Twenty of these are needed a year, two for each trial prosthetic leg, as the pivots of its knee. Measured from the knee's middle plane, a link turns on two plain bushes of 10 mm bore, 4 to 13 mm out on each side, which ask for a smooth shaft of 9.97 mm; a forked core holds the part in 10 mm bores from 13.2 to 19.2 mm; and a plastic cover ends at 25 mm on both sides, with a round 10.2 mm hole on the inner side and, in the last 5.6 mm of the outer side, a hole with two flats 8.2 mm apart. At push-off the link loads it with 4.1 kN; it must stay in place over many steps, come out for service from one side, and not catch on trousers.

Bending decides the material. Half of 4.1 kN acts at the middle of each bush, 8.5 mm out, and is carried at the middle of each cheek, 16.2 mm out. That is 2.05 kN × 7.7 mm = 15.8 Nm, or about 160 MPa in a 10 mm shaft. Quenched and tempered 42CrMo4 bears this with ample reserve.

The part is turned, and the shank is ground to 9.97 mm because the bushes run on it directly. It is 49.9 mm long, 0.1 mm less than the covers are wide, so a washer on the far end closes on the cover and not on the shaft.

A 12 mm domed head, 3 mm high, stops it on the inner side and gives cloth little to catch on. The outer end has an M5 thread for the retaining screw. Two milled flats, 8 mm apart and 5.6 mm long, sit in the cover's keyed hole and keep the shaft from turning as that screw is tightened.

The model, in CadQuery:

```python
"""Knee axle. The origin is under the head, 25 mm to the inner side of the knee's middle plane; the shank runs down from it, along -z, to the outer side."""

import math

import cadquery as cq

SHELL_R = 25
AXLE_D, AXLE_PLAY, AXLE_HEAD_D, AXLE_HEAD_H, AXLE_HEAD_RIM = 10, 0.03, 12, 3, 0.6
AXLE_L = 2 * SHELL_R - 0.1
AXLE_THREAD = 5
AXLE_THREAD_L = 11
AXLE_FLATS, AXLE_FLATS_L = 8, 5.6  # they key it in the shell against the screw's torque
EDGE = 0.5

r, head = (AXLE_D - AXLE_PLAY) / 2, AXLE_HEAD_D / 2
dome = AXLE_HEAD_H - AXLE_HEAD_RIM
dome_r = (head**2 + dome**2) / (2 * dome)
dome_mid = (head / 2, AXLE_HEAD_H - dome_r + math.sqrt(dome_r**2 - (head / 2) ** 2))

axle = (
    cq.Workplane("XZ")
    .polyline([(0, AXLE_HEAD_H), (0, -AXLE_L), (r - EDGE, -AXLE_L), (r, EDGE - AXLE_L), (r, 0), (head, 0), (head, AXLE_HEAD_RIM)])
    .threePointArc(dome_mid, (0, AXLE_HEAD_H))
    .close()
    .revolve(360, (0, 0), (0, 1))
)

end = cq.Workplane("XY", origin=(0, 0, -AXLE_L))
flats = (
    end.pushPoints([(0, j * (AXLE_FLATS + AXLE_D) / 2) for j in (-1, 1)])
    .rect(AXLE_D, AXLE_D)
    .extrude(AXLE_FLATS_L)
)
thread = end.circle(AXLE_THREAD / 2).extrude(AXLE_THREAD_L)

result = axle.cut(flats).cut(thread)
```
